A hot-swap server fan module has a two-part carrier; this is the exhaust half. Measure from the fan's axis (x across, y away from the plug) and the module's exhaust face (z = 0).
- Fan: 92 mm square, from z = 4. Three of its corner holes (82.5 mm square) hold rubber bushes with 2.7 mm bores and 2.24 mm collars, which are pressed to 2 mm. At x = -41.25, y = -41.25 a rubber pin with a 10 mm head and 5 mm neck grips 1.5 mm of wall.
- Guard half: slots 11 mm wide at x = ±22.5, lower edge z = 42, in a wall whose outer face is y = 50 and which ends at z = 38; barbed side tabs 10 mm wide at y = -13.5, barb tops at z = 9.5, barb tips 47.5 mm to the -x side and 47.7 mm to the +x side of x = -0.3, tab faces 48.2 mm to either side of it. Its -x wall has a latch, whose pad at y = 33 to 45, z = 16.5 to 34.5 a finger must reach.
- Plug: body 6 x 7.6 mm, flange 16 x 11.3 x 1.6 mm, axis x = -6.5, z = 14.6, flange rear y = -66.5, flange from z = 10.1 to 21.4. Two keying ribs, 2.7 mm across the pair, stand 1 mm above the body. It must float 0.5 mm. Four 1.3 mm leads run to it from the fan.
- Press on the bay floor, y = -49.1, with 3 to 6 N.
- Pass air; stop a 12 mm finger.
- UL 94 V-0; 100,000 a year.

The part needs snaps, a spring and a box for the plug in one piece, so it is injection moulded in PC-ABS V0, with walls near 1.8 mm, 0.5° draft and two slides.

Three pegs, 2.7 mm at the tip and 2.8 mm at the root, fill the bushes. The back wall rises to the guard and carries two hooks that reach 1.1 mm over the lower edges of its slots. A window under each hook lets a slide form the catch. Notches in the side walls leave ledges that overlap the guard's barbs by 0.4 to 0.6 mm.

The plug's flange drops into a drafted slot with 0.5 mm of room sideways at the floor, and two jaws snap over the body. Gussets carry the holder's side walls down to the tray. 

A curved finger 2.8 mm wide presses the bay floor. The grille's gaps are below 9 mm between rings and 10 mm in the corners, where the opening's arcs have a radius of 47 mm. Arcs of 49.5 mm would leave 12.5 mm, and a 12 mm finger would just pass there.

The part in FreeCAD (millimetres):

```python
"""Base."""

import math

import FreeCAD as App
import Part
from FreeCAD import Vector

FAN_H = 38
HOLES = 82.5
CORNER = HOLES / 2
DRAFT = 0.5
PLATE, SKIN, WALL, RIM = 4, 2, 1.8, 1.4
TOP = FAN_H + 2 * PLATE
FRONT, MIDDLE = -48.5, -0.3
OPEN, OPEN_FRONT, OPEN_R = 43.8, -43, 47  # the corner arcs lie 10 outside the outer ring, to stop a 12 mm finger
DISC_R, RINGS, RIB, RIB_H = 16, (25.7, 36), 2, 2.8
SPOKE_AT, SPOKE_R = (-32.5, -36), 62
NOTCH_L, NOTCH_Y, NOTCH_H = 19.5, -43.3, 4.8
SEAT_R = 5.7
HEAD_H = 1.5
SPLIT = 12  # where the side walls of the halves meet
TAB_Y = -13.5
TAB_W = 10
LEDGE_Z = 9.5
HOOK_X, HOOK_W, HOOK_Z, HOOK_H, HOOK_REACH = 22.5, 11, 42, 3, 1.1
PLAY = 0.3  # the halves close so much further to snap home; the rubber then holds them against hooks and barbs
STAND_OFF = 1
RIM_H = PLATE - STAND_OFF
PEG = 2.8
PEG_L = 3.5
NECK_D = 5
PEGS = [(-CORNER, -CORNER), (-CORNER, CORNER), (CORNER, CORNER)]
GUARD_W = 98.4
GUARD_BACK = 50
SKIRT_Z = 38
TAB_IN = GUARD_W / 2 - 1
GUARD_FINGERS = (-15.5, 35)
WALL_FRONT = -31
PLAIN_WALL = 22
BASE_W, BASE_BACK, FRONT_H, POST_X = 97.2, 51.5, 26.5, 41
BASE_FINGER = GUARD_FINGERS[0]
GRIP_X, GRIP_Z = -35, 36
HOLDER_W, HOLDER_END, HOLDER_LOW, HOLDER_HIGH, HOLDER_T = 20.4, -69.8, 8, 21.6, 1.6
BRIDGE_Y, BRIDGE_Z, JAW_GAP, WINDOW_W, SIDE_WINDOW = -50.3, 20, 5.1, 9, 16.5
GUSSET_L = 6.5
FLOAT = 0.5
SLOT_PLAY = 0.25  # before and behind the flange, at the top of its drafted slot
PLUG_X, PLUG_Y, PLUG_Z = -6.5, -66.5, 14.6
PLUG_W = 6
PLUG_H = 7.6
JAW_Z = PLUG_Z + PLUG_H / 2 + FLOAT
FLANGE_W = 16
FLANGE_T = 1.6

ORIGIN = Vector(0, 0, 0)
X, Y, Z = Vector(1, 0, 0), Vector(0, 1, 0), Vector(0, 0, 1)


def block(x0, x1, y0, y1, z0, z1):
    return Part.makeBox(abs(x1 - x0), y1 - y0, z1 - z0, Vector(min(x0, x1), y0, z0))


def prism_x(points, x0, x1):
    """A prism along x over an outline of (y, z) points."""
    outline = Part.makePolygon([Vector(x0, y, z) for y, z in points + points[:1]])
    return Part.Face(outline).extrude(Vector(x1 - x0, 0, 0))


def prism_y(points, y0, y1):
    """A prism along y over an outline of (x, z) points."""
    outline = Part.makePolygon([Vector(x, y0, z) for x, z in points + points[:1]])
    return Part.Face(outline).extrude(Vector(0, y1 - y0, 0))


def plate(face, z0, z1):
    """A flat face, drawn on z = 0, as a plate from z0 to z1."""
    return face.translated(Vector(0, 0, z0)).extrude(Vector(0, 0, z1 - z0))


def drafted(x, y, z, width, length, height):
    """A block centred on x, y that starts at z and narrows along its height, up or down."""
    w, d, h = width / 2, length / 2, abs(height)
    slope = h * math.tan(math.radians(DRAFT))
    wedge = Part.makeWedge(-w, 0, -d, slope - d, slope - w, w, h, d, d - slope, w - slope)
    return wedge.rotated(ORIGIN, X, math.copysign(90, height)).translated(Vector(x, y, z))


def edges_along(solid, axis):
    """The edges of a straight-edged solid that run along the axis."""
    return [e for e in solid.Edges
            if abs((e.Vertexes[-1].Point - e.Vertexes[0].Point).normalize().dot(axis)) > 0.999]


def top_face(shape):
    return max(shape.Faces, key=lambda f: f.CenterOfMass.z)


def hull(middle, width, back, depth, inset=0):
    """The drafted outside of a half, or its inside: the face lies on z = 0 and the walls hang below it."""
    slope = depth * math.tan(math.radians(DRAFT))
    x, y0, y1 = width / 2 - inset, FRONT + inset, back - inset
    r0, r1 = 3 - inset, 0.6
    parts = [
        prism_y([(-x, 0), (x, 0), (x + slope, -depth), (-x - slope, -depth)], y0 + r0, y1 - r1),
        prism_x([(y0, 0), (y0 + r0, 0), (y0 + r0, -depth), (y0 - slope, -depth)], r0 - x, x - r0),
        prism_x([(y1, 0), (y1 - r1, 0), (y1 - r1, -depth), (y1 + slope, -depth)], r1 - x, x - r1),
    ]
    for start, cx, cy, r in ((0, x - r1, y1 - r1, r1), (90, r1 - x, y1 - r1, r1),
                             (180, r0 - x, y0 + r0, r0), (270, x - r0, y0 + r0, r0)):
        corner = Part.makeCone(r + slope, r, depth, Vector(cx, cy, -depth), Z, 90)
        parts.append(corner.rotated(Vector(cx, cy, 0), Z, start))
    body = parts[0].multiFuse(parts[1:]).removeSplitter()
    if inset:
        body = body.makeFillet(0.45, top_face(body).Edges)
    return body.translated(Vector(middle, 0, 0))


def opening(grow=0):
    width, front = OPEN + grow, OPEN_FRONT - grow
    circle = Part.Face(Part.Wire(Part.makeCircle(OPEN_R + grow)))
    air = Part.makePlane(2 * width, width - front, Vector(-width, front, 0)).common(circle)
    for side in () if grow > 0 else (-1, 1):  # the edge steps in beside the fingers
        ramp = Vector(side * (15.5 - 12), 2, 0).normalize()
        normal = Vector(-side * ramp.y, abs(ramp.x), 0)
        # a smaller opening passes the step's corner in an arc
        r = -2 * grow
        shift = -grow * math.tan(math.atan2(2, 15.5 - 12) / 2)
        centre = Vector(side * (15.5 + shift), OPEN_FRONT + 2 + grow, 0)
        start, end = centre + normal * r, centre + Y * r
        low = start - ramp * 5
        edges = Part.makePolygon([end, Vector(side * 60, end.y, 0), Vector(side * 60, -60, 0),
                                  Vector(low.x, -60, 0), low, start]).Edges
        if r:
            edges.append(Part.Arc(start, centre + (normal + Y).normalize() * r, end).toShape())
        air = air.cut(Part.Face(Part.Wire(edges)))
    return air.Faces[0]


def spoke_point(r, angle):
    a = math.radians(angle)
    return Vector(SPOKE_AT[0] + r * math.cos(a), SPOKE_AT[1] + r * math.sin(a), 0)


def disc(r):
    """A disc whose edge starts under a spoke, so that it runs unbroken between the spokes."""
    reach = math.hypot(*SPOKE_AT)
    start = math.atan2(SPOKE_AT[1], SPOKE_AT[0]) + math.acos((r**2 + reach**2 - SPOKE_R**2) / (2 * r * reach))
    return Part.Face(Part.Wire(Part.makeCircle(r))).rotated(ORIGIN, Z, math.degrees(start))


def grown(face, r):
    """A face of lines and arcs, larger by r all around, with corners of radius r."""
    edges, ends = [], []
    for edge in face.OuterWire.Edges:
        first, last = edge.FirstParameter, edge.LastParameter
        points = [edge.valueAt(t) for t in (first, (first + last) / 2, last)]
        straight = not isinstance(edge.Curve, Part.Circle)
        if straight:
            normals = [(points[2] - points[0]).cross(Z).normalize() for _ in points]
        else:
            normals = [(p - edge.Curve.Center).normalize() for p in points]
        if face.distToShape(Part.Vertex(points[1] + normals[1] * 0.1))[0] < 0.05:
            normals = [n * -1 for n in normals]
        a, b, c = [p + n * r for p, n in zip(points, normals)]
        edges.append((Part.LineSegment(a, c) if straight else Part.Arc(a, b, c)).toShape())
        ends += [(points[0], normals[0]), (points[2], normals[2])]
    for i, (p, n) in enumerate(ends):
        for q, m in ends[:i]:
            if (p - q).Length < 1e-4 and (n - m).Length > 1e-3:
                edges.append(Part.Arc(p + n * r, p + (n + m).normalize() * r, q + m * r).toShape())
    return Part.Face(Part.Wire(Part.sortEdges(edges)[0]))


def grille_windows():
    r = 0.5  # the windows are drawn smaller by their corner radius, then grown by it
    near, far = SPOKE_R - RIB / 2 - r, SPOKE_R + RIB / 2 + r
    spoke = Part.Face(Part.Wire([
        Part.Arc(spoke_point(near, -8), spoke_point(near, 18), spoke_point(near, 44)).toShape(),
        Part.LineSegment(spoke_point(near, 44), spoke_point(far, 44)).toShape(),
        Part.Arc(spoke_point(far, 44), spoke_point(far, 18), spoke_point(far, -8)).toShape(),
        Part.LineSegment(spoke_point(far, -8), spoke_point(near, -8)).toShape(),
    ]))
    windows = opening(-r)
    for ring in RINGS[::-1]:
        windows = windows.cut(disc(ring + RIB / 2 + r).cut(disc(ring - RIB / 2 - r)))
    windows = windows.cut(disc(DISC_R + r))
    for angle in (0, 90, 180, 270):
        windows = windows.cut(spoke.rotated(ORIGIN, Z, angle))
    return [grown(window, r) for window in windows.Faces]


def spline(points):
    curve = Part.BSplineCurve()
    curve.interpolate([Vector(x, y, 0) for x, y in points])
    return curve.toShape()


def finger():
    """A curved leaf with its root at the origin, on the front face; it presses on the bay's floor."""
    start, end, r = Vector(-16, -0.7, 0), Vector(-15.2, 0.7, 0), 0.85
    chord = end - start
    rise = r - math.sqrt(r**2 - (chord.Length / 2) ** 2)
    tip = (start + end) * 0.5 + Vector(-chord.y, chord.x, 0) * (rise / chord.Length)
    outline = Part.Wire([
        spline([(0, 0), (-4, 0), (-8.5, -0.8), (-13, -1.6), (-16, -0.7)]),
        Part.Arc(start, tip, end).toShape(),
        spline([(-15.2, 0.7), (-12.7, 0), (-8, 0.9), (-3.5, 2), (0, 2.2)]),
        Part.LineSegment(Vector(0, 2.2, 0), ORIGIN).toShape(),
    ])
    return Part.Face(outline).extrude(Vector(0, 0, -RIB_H))


def half_shell(middle, width, back, depth, fingers):
    """What both halves share: tray, grille, pegs, spring fingers and the seat of an isolator pin."""
    shell = (
        hull(middle, width, back, depth)
        .cut(hull(middle, width, back, depth, WALL).translated(Vector(0, 0, -SKIN)))
        .fuse(plate(opening(RIM), -SKIN / 2, -RIM_H))
        .cut(plate(opening(), -RIB_H, -RIB_H - PLATE))
        .cut(Part.makeCompound([plate(window, 1, -PLATE) for window in grille_windows()]))
    )
    face = top_face(shell)
    outer = face.OuterWire
    shell = shell.makeFillet(0.6, [e for w in face.Wires if not w.isSame(outer) for e in w.Edges])

    # three pegs for the rubber bushes in the fan's corner holes
    cone = Part.makeCone(PEG / 2 - 0.05, PEG / 2, PLATE - SKIN + PEG_L)
    peg = cone.makeChamfer(0.4, [min(cone.Edges, key=lambda e: e.CenterOfMass.z)])
    for x, y in PEGS:
        shell = shell.fuse(peg.translated(Vector(x, y, -PLATE - PEG_L)))

    # the fourth corner seats the isolator's head
    y0, y1, end = -CORNER - SEAT_R, -CORNER + SEAT_R, CORNER + 2 * SEAT_R
    arc = Part.Arc(Vector(CORNER, y1, 0), Vector(CORNER - SEAT_R, -CORNER, 0), Vector(CORNER, y0, 0))
    sides = Part.makePolygon([Vector(CORNER, y0, 0), Vector(end, y0, 0), Vector(end, y1, 0), Vector(CORNER, y1, 0)])
    seat = Part.Face(Part.Wire([arc.toShape()] + sides.Edges))
    shell = (
        shell
        .fuse(block(CORNER - SEAT_R - RIM, middle + width / 2 - 1, FRONT + 1, SEAT_R + RIM - CORNER, -RIM_H, -SKIN))
        .cut(plate(seat, 1, -HEAD_H))
        .cut(Part.makeCylinder(NECK_D / 2, PLATE, Vector(CORNER, -CORNER, -PLATE)))
    )

    for root in fingers:
        notch = block(root - NOTCH_L, root, NOTCH_Y - 10, NOTCH_Y, -NOTCH_H, 0)
        notch = notch.makeFillet(1.1, edges_along(notch, Z))
        shell = shell.cut(notch).fuse(finger().translated(Vector(root, FRONT, 0)))
    return shell


def holder_hull():
    return drafted(PLUG_X, (HOLDER_END + FRONT + 1) / 2, HOLDER_HIGH,
                   HOLDER_W, FRONT + 1 - HOLDER_END, HOLDER_LOW - HOLDER_HIGH)


def gusset():
    """Carries a side wall of the plug holder down to the tray's floor."""
    high = HOLDER_T / 2 - 0.1
    low = high - HOLDER_LOW * math.tan(math.radians(DRAFT))
    section = prism_y([(-low, 0), (low, 0), (high, HOLDER_LOW), (-high, HOLDER_LOW)], 0, -60)
    return prism_x(
        [(FRONT + 0.5, 0), (FRONT + 0.5, HOLDER_LOW), (FRONT - GUSSET_L, HOLDER_LOW), (FRONT, 0)],
        -HOLDER_T, HOLDER_T,
    ).common(section)


BASE_OPENINGS = [(MIDDLE + side * x, side * 55, TAB_Y - TAB_W / 2 - PLAY, TAB_Y + TAB_W / 2 + PLAY, 0, z)
                 for side in (-1, 1) for x, z in ((BASE_W / 2 - WALL, LEDGE_Z), (TAB_IN - 0.1, SPLIT))]
BASE_OPENINGS += [(PLUG_X + HOLDER_W / 2 - 2, PLUG_X + HOLDER_W / 2, HOLDER_END, PLUG_Y + 4, 0, SIDE_WINDOW),
                  (PLUG_X - HOLDER_W / 2 + HOLDER_T, PLUG_X + HOLDER_W / 2 - HOLDER_T, BRIDGE_Y - 1.2, BRIDGE_Y + 1, 0, BRIDGE_Z)]

left, right = PLUG_X - HOLDER_W / 2, PLUG_X + HOLDER_W / 2
floor, back_in, rib = HOLDER_LOW + HOLDER_T, GUARD_BACK + 0.3, gusset()

# the shell is drawn with its exhaust face up; turned over about y, it stands on z = 0 and its x changes sign
base = half_shell(-MIDDLE, BASE_W, BASE_BACK, TOP, [BASE_FINGER]).rotated(ORIGIN, Y, 180)

# low side walls, a front wall of half height, and a back wall that reaches the guard
for side, rise in ((-1, WALL_FRONT), (1, -PLAIN_WALL)):
    waste = prism_x(
        [(-60, TOP), (-60, FRONT_H), (-45.3, FRONT_H), (-45, 8), (rise - 2, 8), (rise - 0.5, SPLIT - PLAY),
         (back_in - 0.4, SPLIT - PLAY), (back_in, TOP)],
        0, 60 * side,
    )
    foot = Vector(30 * side, rise - 2, 8)
    waste = waste.makeFillet(2, [min(waste.Edges, key=lambda e: (e.CenterOfMass - foot).Length)])
    base = base.cut(waste)
waste = prism_y(
    [(-60, TOP), (-60, SPLIT), (-POST_X - 0.5, SPLIT), (-POST_X, FRONT_H), (-28, FRONT_H), (left, HOLDER_HIGH), (right, HOLDER_HIGH),
     (right + 0.5, FRONT_H), (POST_X - 1, FRONT_H), (POST_X - 0.5, SPLIT), (60, SPLIT), (60, TOP)],
    -OPEN, -OPEN - 10,
)
waste = waste.makeFillet(1.2, [
    e for e in edges_along(waste, Y)
    if 30 < abs(e.CenterOfMass.x) < 50 or (e.CenterOfMass.x > right and abs(e.CenterOfMass.z - FRONT_H) < 0.01)
])
base = base.cut(waste)

# room for a finger to reach the latch
grip = block(GRIP_X - 30, GRIP_X, BASE_BACK - 3, BASE_BACK + 3, SPLIT, GRIP_Z)
grip = grip.makeFillet(2, edges_along(grip, Y))
base = base.cut(grip)

# hooks for the guard's slots, each over a window and a buttress
for x in (-HOOK_X, HOOK_X):
    hook = prism_x(
        [(GUARD_BACK - HOOK_REACH, HOOK_Z), (back_in + 0.5, HOOK_Z), (back_in + 0.5, HOOK_Z + HOOK_H - 0.3),
         (back_in - 0.1, HOOK_Z + HOOK_H - 0.3), (GUARD_BACK - HOOK_REACH, HOOK_Z + 0.6)],
        x - HOOK_W / 2 + 0.3, x + HOOK_W / 2 - 0.3,
    )
    buttress = drafted(x, GUARD_BACK - 0.1, SKIN, HOOK_W + 0.4, 2.8, SKIRT_Z - SKIN - 0.3)
    base = (
        base.fuse(hook)
        .fuse(buttress)
        .cut(block(x - HOOK_W / 2, x + HOOK_W / 2, GUARD_BACK - 2, BASE_BACK + 2, SKIRT_Z - 0.3, HOOK_Z))
    )

# the plug holder: an open box, with a slot for the plug's flange and a split bridge over the wires
base = base.fuse(holder_hull())
for y0, y1, width in ((PLUG_Y + 1.4, FRONT + 3, HOLDER_W - 2 * HOLDER_T),
                      (PLUG_Y - FLANGE_T - SLOT_PLAY, PLUG_Y + SLOT_PLAY, FLANGE_W + 2 * FLOAT + 0.2),
                      (PLUG_Y, PLUG_Y + 2, PLUG_W + 2 * FLOAT + 0.2)):
    base = base.cut(drafted(PLUG_X, (y0 + y1) / 2, HOLDER_HIGH, width, y1 - y0, floor - HOLDER_HIGH))
base = (
    base
    .fuse(block(left + 1, right - 1, BRIDGE_Y - 0.7, BRIDGE_Y + 0.7, BRIDGE_Z, HOLDER_HIGH))
    .cut(block(PLUG_X - 1.5, PLUG_X, BRIDGE_Y - 1, BRIDGE_Y + 1, floor, HOLDER_HIGH))
    .fuse(block(PLUG_X - 5.5, PLUG_X + 5.5, HOLDER_END + 0.1, PLUG_Y + 1.4, HOLDER_LOW - 1.2, HOLDER_LOW))
)

for side in (-1, 1):
    base = base.fuse(rib.translated(Vector(PLUG_X + side * (HOLDER_W - HOLDER_T - 0.1) / 2, 0, 0)))
# behind the gussets the floor is solid up to the rim
base = base.fuse(block(left - 5, right + 5, FRONT + 1, OPEN_FRONT - 1, SKIN, RIM_H))

# its end wall has two jaws that snap over the plug's body
half = [(WINDOW_W / 2, floor), (WINDOW_W / 2, JAW_Z), (JAW_GAP / 2, JAW_Z), (JAW_GAP / 2, JAW_Z + 0.6), (JAW_GAP / 2 + 1, HOLDER_HIGH)]
window = prism_y(
    [(PLUG_X + x, z) for x, z in half] + [(PLUG_X - x, z) for x, z in half[::-1]],
    HOLDER_END, PLUG_Y - FLANGE_T,
)
window = window.makeFillet(1, [e for e in edges_along(window, Y) if abs(e.CenterOfMass.z - floor) < 0.01])
slit_x = PLUG_X - WINDOW_W / 2 - 2.2
slit = block(slit_x - 0.6, slit_x + 0.6, HOLDER_END, PLUG_Y - FLANGE_T, floor, floor + 7)
base = base.cut(window).cut(slit)

for room in BASE_OPENINGS:
    base = base.cut(block(*room))

result = base.removeSplitter()
Part.show(result)
```
